- The piece hangs from a horizontal arm and holds a camera gimbal's roll motor, with everything in front of it.
- Datum: the motor's axis, and the plane where a step on its bell stops. The motor is pushed in forwards from behind that plane.
- Bell: steel, with a band of 28.51 js7 that reaches 4.6 mm ahead of the plane; the step behind it is 29.2 mm. From 5 mm ahead there is a part that turns against the bell and mustn't be gripped.
- Arm: underside 37 mm above the axis, 2 mm thick, with two 2.4 mm holes 14 mm apart, 2 mm ahead of the plane.
- Leads: a bundle about 4 mm thick runs down the back and must be tied on.
- Load: in a 10 g landing, 16 N acting 38 mm ahead of the band's middle, or 610 N mm.
- The motor must come out for repair with small hand tools, and stay round.
- 3,000 a year, as light as possible.

One flat piece can do all this: 6061-T6 plate, 4 mm thick, milled and then tapped in its edges. Four millimetres stays on the bell's band and leaves 1 mm on each side of an M2 thread.

The top is 24.5 mm wide and has two M2 threads for the arm. The lower end is a ring of 28.5 H7 with a 1.25 mm wall, thin enough to close round the bell. A 2.2 mm slit runs from the bore into a slot and frees a finger 2.25 mm wide. One M2 screw across it, 16.4 mm from the axis, pulls the ring shut. At 0.07 N m it pulls about 175 N. More would soon bend the finger for good, so it needs a torque driver.

Two slots, each 7 mm wide, save weight and leave a 3.5 mm web between them for the cable tie. The slot on the screw's side starts 3.3 mm later, to leave metal beside the thread. The remaining 8 mm of width bends at 610 / (8 × 4² / 6) = 29 MPa.

The model, in CadQuery:

```python
"""Upright, lying on its back: the motor's axis is the z axis and the bell's step stops at z = 0; +x points up to the arm, +z forwards."""

import math
import cadquery as cq

UPRIGHT_REACH = 37  # roll axis to the yaw arm
THICK = 4
FOOT_W = 24.5  # width of all plates where two meet
FOOT_SCREWS = 14  # between the two screws of such a corner
LEAD_IN = 0.3
EDGE_BREAK = 0.2
M2, M3 = 2, 3
PITCHES = {M2: 0.4, M3: 0.5}
CLAMP_SCREW_L = 10
TAP_PAST, DRILL_PAST = 0.8, 1  # thread beyond a screw's tip, drilled hole beyond the thread
NOOK_R = 1.6  # inside corners of the outlines
RING_D, RING_BORE = 31, 28.5
SHANK_W = 22
SHANK_FLARE_FROM, SHANK_FLARE_TO = 5.8, 3
WEB_W, SLOT_W, SLOT_R, SLOT_LAND = 3.5, 7, 3, 5.5
LONG_SLOT_FROM, SHORT_SLOT_FROM = 16, 19.3
SLIT_W = 2.2
CLAMP_AT, CLAMP_HOLE = 16.4, 2.2
SLIT_OUT = WEB_W / 2 + SLOT_W


def tap_drill(d):
    return d - PITCHES[d]


def both_sides(half):
    """An outline that is symmetric about x, from its corners on the +y side."""
    return [*[(x, -y) for x, y in half], *half[::-1]]


def tapped_hole(at, along, thread, drilled):
    """The room of a level M2 hole: thread at its major diameter, then the tap drill with its point."""
    core = tap_drill(M2)
    point = core / 2 / math.tan(math.radians(70))
    return (
        cq.Workplane(cq.Plane(origin=at, xDir=along, normal=(0, 0, 1)))
        .polyline([(0, 0), (0, M2 / 2), (thread, M2 / 2), (thread, core / 2), (drilled, core / 2), (drilled + point, 0)])
        .close()
        .revolve(360, (0, 0), (1, 0))
    )


def foot_holes(x):
    return [(x, side * FOOT_SCREWS / 2) for side in (-1, 1)]


def clamp_plate(reach):
    """The milled plate with its two slots and the edges of its upper side broken, before the bore and the slit."""
    shank = (
        cq.Workplane("XY")
        .polyline(both_sides([(0, SHANK_W / 2), (reach - SHANK_FLARE_FROM, SHANK_W / 2), (reach - SHANK_FLARE_TO, FOOT_W / 2), (reach, FOOT_W / 2)]))
        .close()
        .extrude(THICK)
    )
    body = (
        cq.Workplane("XY")
        .circle(RING_D / 2)
        .extrude(THICK)
        .union(shank)
        .edges("|Z")
        .filter(lambda e: abs(abs(e.Center().y) - SHANK_W / 2) < 0.01)
        .fillet(NOOK_R)
    )
    for start, side in ((SHORT_SLOT_FROM, 1), (LONG_SLOT_FROM, -1)):
        slot = (
            cq.Workplane("XY")
            .box(reach - SLOT_LAND - start, SLOT_W, THICK, centered=(False, True, False))
            .edges("|Z")
            .fillet(SLOT_R)
            .translate((start, side * (WEB_W + SLOT_W) / 2, 0))
        )
        body = body.cut(slot)
    return body.faces(">Z").edges().chamfer(EDGE_BREAK)


CLAMP_THREAD = CLAMP_SCREW_L + TAP_PAST
THROUGH_THREAD = SLOT_LAND + SLOT_R  # the corner screws' holes run out in the slots
reach = UPRIGHT_REACH

part = (
    clamp_plate(reach)
    .faces(">Z")
    .workplane(origin=(0, 0, THICK))
    .cskHole(RING_BORE, RING_BORE + 2 * LEAD_IN, 90)
)

slit = (
    cq.Workplane("XY")
    .box(SHORT_SLOT_FROM + SLOT_R, SLIT_W, THICK, centered=(False, True, False))
    .translate((0, SLIT_OUT - SLIT_W / 2, 0))
)
part = part.cut(slit)

edge = (CLAMP_AT, SHANK_W / 2, THICK / 2)
part = part.cut(tapped_hole(edge, (0, -1, 0), CLAMP_THREAD, CLAMP_THREAD + DRILL_PAST))
part = part.cut(
    cq.Workplane("XZ", origin=edge)
    .circle(CLAMP_HOLE / 2)
    .extrude(SHANK_W / 2 - SLIT_OUT + SLIT_W / 2)
)

for x, y in foot_holes(reach):
    part = part.cut(tapped_hole((x, y, THICK / 2), (-1, 0, 0), THROUGH_THREAD, THROUGH_THREAD + DRILL_PAST))

result = part
```
